- Body of a router spindle: holds the motor and sheds about 330 W to fan air entering at the rear corners.
- Datum: rear face and bore axis; front face at 167.
- Stator: steel, Ø65.05 +0.008/0, from 43 to 133, shrunk in from the rear; a dog-point M5 screw keys it.
- Bearing seats: Ø64.99 × 4 spigots at both ends; M4 at 68 × 32 in front, M3 at 38 × 60 behind.
- Rear cowl: M4 at 64 × 36.
- Machine plate, 37.5 from the axis: eight M6, rows 95 apart, at 32, 67, 102 and 137; 6 mm key from 49.5 to 129.5, in a slot 3 deep.
- Terminal box opposite, centred at 45: M4 at 52 × 52; Ø10 lead hole at 23; M4 earth screw at 33, 20 aside; terminal block on M3, 40 apart, at 47.
- Load: 300 N sideways, 247 ahead of the datum.
- 5,000 a year.

Ducts along the whole length call for one constant section, so I extrude it in 6061-T6 and machine the bore, end faces, foot and holes. Four corner ducts lie outside a 3 mm wall round the bore, each with two 2 mm fins.

The bore is extruded at Ø63 and opened to Ø65 H6 from both ends. What remains at 133 is a land that stops the stator. The stator is 0.031 to 0.058 tight.

The foot is 110 × 10, which puts the bolts outside the 80 mm body. It bears on two outer pads, with 1 mm reliefs between them and the key pad. The wall under the key slot is only 2 mm and the stator's fit lifts it, so the key pad is cut 0.05 low.

The wall under the terminal box is 6 mm where its M4 screws need thread. If the load pulls from the plate and the foot tips on its rear edge, each front bolt takes about 150 N.

The part in FreeCAD (millimetres):

```python
"""Housing."""

import math

import FreeCAD as App
import Part
from FreeCAD import Vector

BODY_W, BODY_H, BODY_L, BODY_CHAMFER = 80, 73, 167, 3
FOOT_W, FOOT_T, FOOT_CHAMFER, PAD_H, KEY_PAD_W, RELIEF_W = 110, 10, 1, 1, 18, 74
BOLT_D, BOLT_SINK, BOLT_ROWS, BOLT_PITCH, BOLT_FIRST = 6.5, 8, 95, 35, 30
KEY_W, KEY_DEPTH, KEY_L, KEY_FIRST = 6, 3, 80, 37.5
SET_X, SET_Z, SET_SINK = 15, 102, 6.5
KEY_R, KEY_PAD_DROP = 0.5, 0.05  # the stator's fit lifts the key pad by 0.03, so it is cut low
BORE, BORE_CHAMFER, STOP_D, STOP_L = 65, 0.6, 63, 1  # H6, with a land that stops the stator toward the nose
DUCT_X, DUCT_Y, DUCT_WALL, BACK_WALL, BACK_LAND = 23.5, 22, 3, 6, 30  # the back is thick where the box is screwed on
FIN_X, FIN_T, FIN_GAP = (27.7, 32.8), 2, 2.5
LEAD_HOLE = 10
FOOT_Y = -BODY_H / 2 - PAD_H
END_M4 = (4, 13, 15)
END_M3 = (3, 9, 10.5)
BLOCK_M3 = (3, 6.5, 7.5)
EARTH_M4 = (4, 7.3, 8.5)
CORE_DRILL = {3: 2.5, 4: 3.3, 5: 4.2, 8: 6.8}
EAR_SCREWS = (68, 32)
REAR_SCREWS = (38, 60)
COWL_L = 29
COWL_SCREWS = (64, 36)
BOX_Z = 45
BOX_SCREWS = 52
BLOCK_Y = -2
BLOCK_SCREWS = 40
LEAD_AT = (0, 22)
EARTH_AT = (20, 12)
EARTH_SPOT = (10, 0.3)  # a spot face, kept free of anodising
STACK_L = 90
HEAD_START = 3
Z_STACK = 72
X_AXIS, DOWN = Vector(1, 0, 0), Vector(0, 0, -1)
FOOT = App.Placement(Vector(0, FOOT_Y, 0), App.Rotation(X_AXIS, 90))
BACK = App.Placement(Vector(0, BODY_H / 2, BOX_Z), App.Rotation(X_AXIS, -90))
FRONT = App.Placement(Vector(0, 0, BODY_L), App.Rotation())
REAR = App.Placement(Vector(0, 0, 0), App.Rotation(X_AXIS, 180))
BOLT_Z = [BODY_L - BOLT_FIRST - i * BOLT_PITCH for i in range(4)]
H_STOP = Z_STACK + STACK_L - COWL_L


def corners(w, h):
    return [(-w / 2, -h / 2), (w / 2, -h / 2), (w / 2, h / 2), (-w / 2, h / 2)]


def polygon(points):
    return Part.Face(Part.makePolygon([*points, points[0]]))


def turned(points):
    """A round piece about Z, from the (radius, height) points of its half section."""
    return polygon([Vector(r, 0, z) for r, z in points]).revolve(Vector(0, 0, 0), Vector(0, 0, 1), 360)


def drilled(radius, depth):
    """A plain hole below z = 0."""
    return Part.makeCylinder(radius, depth, Vector(0, 0, 0), DOWN)


def tapped(size, thread, depth):
    """A blind tapped hole below z = 0, with its drill point."""
    r = CORE_DRILL[size] / 2
    return turned([(0, 0), (size / 2, 0), (size / 2, -thread), (r, -thread), (r, -depth), (0, -depth - r / math.tan(math.radians(70)))])


def placed(tool, plane, points):
    """Copies of the tool at (x, y) points of a plane."""
    return [tool.transformed((plane * App.Placement(Vector(x, y, 0), App.Rotation())).toMatrix()) for x, y in points]


def air_ducts():
    """Four finned air ducts."""
    right, top, back = BODY_W / 2 - DUCT_WALL, BODY_H / 2 - DUCT_WALL, BODY_H / 2 - BACK_WALL
    ducts = []
    for side, roof, outer in (
        (1, back, [(right, top), (BACK_LAND, top), (BACK_LAND, back)]),
        (-1, top, [(right, top)]),
    ):
        points = [(DUCT_X, DUCT_Y)]
        for x in FIN_X:
            left_x, right_x, tip = x - FIN_T / 2, x + FIN_T / 2, roof - FIN_GAP
            points += [(left_x, DUCT_Y), (left_x, tip), (right_x, tip), (right_x, DUCT_Y)]
        points += [(right, DUCT_Y), *outer, (DUCT_X, roof)]
        duct = polygon([Vector(x, side * y, 0) for x, y in points]).extrude(Vector(0, 0, BODY_L))
        duct = duct.cut(Part.makeCylinder(BORE / 2 + DUCT_WALL, BODY_L))
        duct = duct.makeFillet(0.8, [e for e in duct.Edges if e.Length > BODY_L - 1])
        ducts += [duct, duct.mirror(Vector(0, 0, 0), X_AXIS)]
    return ducts


def housing_extrusion():
    """The extrusion: body, foot with three pads and four finned air ducts."""
    relief_y, key_pad_y, foot_top = FOOT_Y + PAD_H, FOOT_Y + KEY_PAD_DROP, FOOT_Y + FOOT_T
    half = [
        (KEY_PAD_W / 2, key_pad_y),
        (KEY_PAD_W / 2, relief_y),
        (RELIEF_W / 2, relief_y),
        (RELIEF_W / 2, FOOT_Y),
        (FOOT_W / 2 - FOOT_CHAMFER, FOOT_Y),
        (FOOT_W / 2, FOOT_Y + FOOT_CHAMFER),
        (FOOT_W / 2, foot_top - FOOT_CHAMFER),
        (FOOT_W / 2 - FOOT_CHAMFER, foot_top),
        (BODY_W / 2, foot_top),
        (BODY_W / 2, BODY_H / 2 - BODY_CHAMFER),
        (BODY_W / 2 - BODY_CHAMFER, BODY_H / 2),
    ]
    outline = half + [(-x, y) for x, y in reversed(half)]
    body = polygon([Vector(x, y, 0) for x, y in outline]).extrude(Vector(0, 0, BODY_L))
    return body.cut(air_ducts())


def key_slot():
    """The key slot below z = 0, centred, with a rounded floor."""
    r, h = KEY_W / 2, KEY_L / 2
    wire = Part.Wire([
        Part.LineSegment(Vector(r, -h, 0), Vector(r, h, 0)).toShape(),
        Part.Arc(Vector(r, h, 0), Vector(0, h + r, 0), Vector(-r, h, 0)).toShape(),
        Part.LineSegment(Vector(-r, h, 0), Vector(-r, -h, 0)).toShape(),
        Part.Arc(Vector(-r, -h, 0), Vector(0, -h - r, 0), Vector(r, -h, 0)).toShape(),
    ])
    slot = Part.Face(wire).extrude(Vector(0, 0, -KEY_DEPTH))
    return slot.makeFillet(KEY_R, [e for e in slot.Edges if e.CenterOfMass.z < -KEY_DEPTH + 0.01])


STATOR_SEAT = [(BORE / 2 + BORE_CHAMFER, 0), (BORE / 2, BORE_CHAMFER), (BORE / 2, H_STOP), (STOP_D / 2, H_STOP)]
FRONT_ROOM = [(STOP_D / 2, H_STOP + STOP_L), (BORE / 2, H_STOP + HEAD_START), (BORE / 2, BODY_L - BORE_CHAMFER), (BORE / 2 + BORE_CHAMFER, BODY_L)]

housing = housing_extrusion()
housing = housing.cut(turned([(0, 0), *STATOR_SEAT, *FRONT_ROOM, (0, BODY_L)]))

# foot: bolts countersunk on both sides, key slot and set screw
bolts = [(x, z) for x in (-BOLT_ROWS / 2, BOLT_ROWS / 2) for z in BOLT_Z]
sink = BOLT_SINK / 2
bolt_hole = drilled(BOLT_D / 2, FOOT_T).multiFuse([
    Part.makeCone(sink, 0, sink, Vector(0, 0, 0), DOWN),
    Part.makeCone(sink, 0, sink, Vector(0, 0, -FOOT_T)),
])
holes = placed(bolt_hole, FOOT, bolts)
holes += placed(key_slot(), FOOT, [(0, BODY_L - KEY_FIRST - KEY_L / 2)])
set_hole = drilled(5 / 2, 12).fuse(Part.makeCone(SET_SINK / 2, 0, SET_SINK / 2, Vector(0, 0, 0), DOWN))
relief = FOOT * App.Placement(Vector(0, 0, -PAD_H), App.Rotation())
holes += placed(set_hole, relief, [(SET_X, SET_Z)])

# ends
holes += placed(tapped(*END_M4), FRONT, corners(*EAR_SCREWS))
holes += placed(tapped(*END_M4), REAR, corners(*COWL_SCREWS))
holes += placed(tapped(*END_M3), REAR, corners(*REAR_SCREWS))

# back
holes += placed(drilled(4 / 2, BACK_WALL + 1), BACK, corners(BOX_SCREWS, BOX_SCREWS))
holes += placed(tapped(*BLOCK_M3), BACK, [(-BLOCK_SCREWS / 2, BLOCK_Y), (BLOCK_SCREWS / 2, BLOCK_Y)])
earth_hole = tapped(*EARTH_M4).fuse(drilled(EARTH_SPOT[0] / 2, EARTH_SPOT[1]))
holes += placed(earth_hole, BACK, [EARTH_AT])
holes += placed(drilled(LEAD_HOLE / 2, 8), BACK, [LEAD_AT])

result = housing.cut(holes).removeSplitter()
Part.show(result)
```
